Closes one side of a toy's flywheel gearbox and carries shaft ends. Datum: x from the centre plane, y rearward from the upright shaft's axis, z from the floor (mm).

- Gearbox frame: meets this part at x 0; sockets 1.95 wide, 3.5 deep, at (y, z) = (−15.3, 17) and (13.7, 39).
- Axle: 2.5 across, through (0, 17.5).
- Flywheel shaft at (−4.1, 37.5): 1.5 journal from x 0.6 to 4.1, behind a 4 mm collar. It spins 13 g at 7,400 rpm.
- Upright shaft: 3 across, on x 0, y 0. Its 17.4 mm gear ends at z 21.8 and its collar starts at z 23.5. This part shares in holding it against 2 N of lift.
- Toy body: at x 7.2 it bears at z 6.8 and, up to z 20, at y −17.9 and 16.3; end stop at x 10.4 near z 36, elsewhere free to x 12.7. At the top it bears on the frame alone; over this part's roof a hub on the upright shaft comes down to z 51.8.
- Grease must reach the gears after closing.
- 200,000 a year.

Four jobs meet here: two level bearings, half of each upright one, and the fit in the body. One ABS moulding does them all, as a cup 10.2 mm deep with 1 mm walls. The level shaft holes lie along the draw, so they need no slides.

The flywheel's journal ends far from the cup's floor, so a 4 mm boss reaches in to x 0.8, leaving 0.2 mm to the collar. Its 1.6 mm bore is blind. Two webs brace the boss against the front wall and the roof, and a core from outside keeps it from being a solid lump. The axle runs in a 2.6 mm hole, lengthened by an outside boss.

The upright shaft lies on the open rim, so this part forms half of each of its two 3.1 mm bearings, one in the roof and one in a 1.5 mm shelf. The shelf fits between gear and collar and stops the lift.

Two pillars with 1.8 mm pins locate the cover and are cemented. Six round windows let the grease in.

CAD program (CadQuery, mm):

```python
"""Flywheel cover.

X, Y and Z here are the toy's y, z and x, from the same origin. The waist shaft is the upright one.
"""

from math import cos, radians, sin, tan
import cadquery as cq

WALL = 1.2
CASE_WALL = 1  # of the gearbox
DRAFT = 1
RIB_DRAFT = 0.6
RIB = 1
PEG_BOSS_D = 3.5
RUNNING_PLAY = 0.1  # steel shafts in moulded holes
LEAD = 0.4  # lead-in chamfer of bores and seats
TYRE_D = 35
AXLE_Z = TYRE_D / 2
AXLE_D = 2.5
MODULE = 0.5
STAGES = [(30, 10), (30, 10), (24, 8)]
STAGE_ANGLES = [55, 102, 165]  # from one shaft to the next, measured from +y toward +z
END_FLOAT = 0.2
GEAR_SHAFT_D = 1.5
SHAFTS = [(0, AXLE_Z)]  # y and z of the axle, the two gears and the flywheel
for (wheel, pinion), angle in zip(STAGES, STAGE_ANGLES):
    centres = MODULE * (wheel + pinion) / 2
    SHAFTS.append((SHAFTS[-1][0] + centres * cos(radians(angle)), SHAFTS[-1][1] + centres * sin(radians(angle))))
FLYWHEEL_COVER_X = 10.2
CASE_FRONT, CASE_BACK, CASE_BOTTOM, CASE_TOP = -17.8, 16.2, 7, 51.3
CASE_OUTLINE = [(CASE_FRONT, CASE_BOTTOM, 6), (CASE_BACK, CASE_BOTTOM, 10), (CASE_BACK, 43.5, 4), (7, CASE_TOP, 8), (CASE_FRONT, CASE_TOP, 13.6)]
PILLARS = [(-15.3, 17), (13.7, 39)]
PILLAR_PIN_D = 1.8
PILLAR_PIN_LENGTH = 3
CASE_NOTCHES = [(CASE_FRONT, 27, 4, 13), (CASE_BACK, 27.5, 4, 15), (-2.5, CASE_BOTTOM, 12, 4), (-14, 47.5, 14, 13), (13.5, 49, 9, 10), (14, 9.5, 11, 10)]
FLYWHEEL_WINDOWS = [(-10, 43, 7), (3.5, 43.5, 10), (7.5, 30, 11), (-9, 29.5, 11), (-8.5, 14, 8), (8, 16, 9)]
COLLAR_T = 0.8
DISC_T = 1.5
DISCS = 3
DISC_X = -9.1
BUSH_TO = DISC_X + DISCS * DISC_T
CLUTCH_SPRING = dict(wire=0.3, outer=4, active_coils=5, free_length=9.2, fitted_length=4.4)  # presses with 1.6 N
FLYWHEEL_COLLAR_X = BUSH_TO + CLUTCH_SPRING["fitted_length"]
FLYWHEEL_SHAFT_TO = 4.1
FLYWHEEL_BOSS_D = 4
WAIST_SHAFT_D = 3
CROWN_BACK_Z = 21.8
SHELF_Z, SHELF_T, SHELF_WIDTH = CROWN_BACK_Z + END_FLOAT, 1.5, 7


def case_block(inset, height):
    """The case outline, moved inward and extruded with draft, with its corners rounded."""
    block = cq.Workplane("XY").polyline([(x, y) for x, y, _ in CASE_OUTLINE]).close()
    if inset:
        block = block.offset2D(-inset)
    block = block.extrude(height, taper=DRAFT)
    for x, y, radius in CASE_OUTLINE:
        corner = cq.selectors.NearestToPointSelector((x, y, height / 2))
        block = block.edges(corner).fillet(radius - inset)
    return block


def post(at, d, z0, z1, lean=DRAFT):
    """A round boss or core pin, d across at z0, narrowing toward z1."""
    start, way, length = cq.Vector(*at, z0), cq.Vector(0, 0, 1 if z1 > z0 else -1), abs(z1 - z0)
    if lean:
        return cq.Solid.makeCone(d / 2, d / 2 - length * tan(radians(lean)), length, start, way)
    return cq.Solid.makeCylinder(d / 2, length, start, way)


def mouth(at, d, z, lead=LEAD):
    """The lead-in of a bore of diameter d that begins at z and runs upward."""
    return post(at, d + 2 * lead, z, z + lead + 0.05, 45)


def rib(x0, x1, y0, y1, tip, root):
    """An inside rib that has its outline at the tip and thickens toward the wall."""
    growth = 2 * (root - tip) * tan(radians(RIB_DRAFT))
    return (
        cq.Workplane("XY", origin=((x0 + x1) / 2, (y0 + y1) / 2, root))
        .rect(x1 - x0 + growth, y1 - y0 + growth)
        .extrude(tip - root, taper=RIB_DRAFT)
    )


depth = FLYWHEEL_COVER_X
floor, (y, z) = depth - CASE_WALL, SHAFTS[3]
seat_from, seat_to, seat_lead = FLYWHEEL_COLLAR_X + COLLAR_T + END_FLOAT, FLYWHEEL_SHAFT_TO + 0.15, 0.7

skin = (
    case_block(0, depth)
    .union(cq.Workplane(obj=post(SHAFTS[0], AXLE_D + 2 * WALL, depth, depth + 1.8)))
    .cut(post((y, z), FLYWHEEL_BOSS_D - 2 * RIB + 0.2, depth, FLYWHEEL_SHAFT_TO + WALL))
)
cover = skin.cut(case_block(CASE_WALL, floor))

bosses = [post(at, PEG_BOSS_D, 0, depth, -RIB_DRAFT) for at in PILLARS]
bosses.append(post((y, z), FLYWHEEL_BOSS_D, seat_from, depth, -RIB_DRAFT))
for boss in bosses:
    cover = cover.union(skin.intersect(cq.Workplane(obj=boss)))

for at in PILLARS:
    pin = (
        cq.Workplane("XY", origin=(*at, 0))
        .circle(PILLAR_PIN_D / 2)
        .extrude(-PILLAR_PIN_LENGTH)
        .faces("<Z")
        .edges()
        .fillet(0.3)
    )
    cover = cover.union(pin)

# two webs brace the flywheel's bearing against the walls
webs = [(CASE_FRONT, y, z - RIB / 2, z + RIB / 2), (y - RIB / 2, y + RIB / 2, z, CASE_TOP)]
for web in webs:
    cover = cover.union(skin.intersect(rib(*web, seat_from + 2, floor + 0.5)))

# half of the shelf and of the hole in the roof that the waist shaft runs in, and the notches that open the case's sides
cover = cover.union(rib(-SHELF_WIDTH / 2, SHELF_WIDTH / 2, SHELF_Z, SHELF_Z + SHELF_T, 0, depth - 0.5))
waist_shaft = (
    cq.Workplane("XZ", origin=(0, SHELF_Z - 1, 0))
    .circle((WAIST_SHAFT_D + RUNNING_PLAY) / 2)
    .extrude(-(CASE_TOP + 1 - (SHELF_Z - 1)))
)
cover = cover.cut(waist_shaft)
for notch_y, notch_z, width, height in CASE_NOTCHES:
    notch = cq.Workplane("XY", origin=(notch_y, notch_z, 0)).rect(width, height).extrude(depth - 2.5, taper=DRAFT)
    cover = cover.cut(notch)

cuts = [
    post(SHAFTS[0], AXLE_D + RUNNING_PLAY, floor, depth + 2, 0),
    mouth(SHAFTS[0], AXLE_D + RUNNING_PLAY, floor),
    post((y, z), GEAR_SHAFT_D + RUNNING_PLAY, seat_from, seat_to, 0),
    mouth((y, z), GEAR_SHAFT_D + RUNNING_PLAY, seat_from, seat_lead),
    *[post(window[:2], window[2], floor, depth, 0) for window in FLYWHEEL_WINDOWS],
]
for tool in cuts:
    cover = cover.cut(cq.Workplane(obj=tool))

result = cover
```
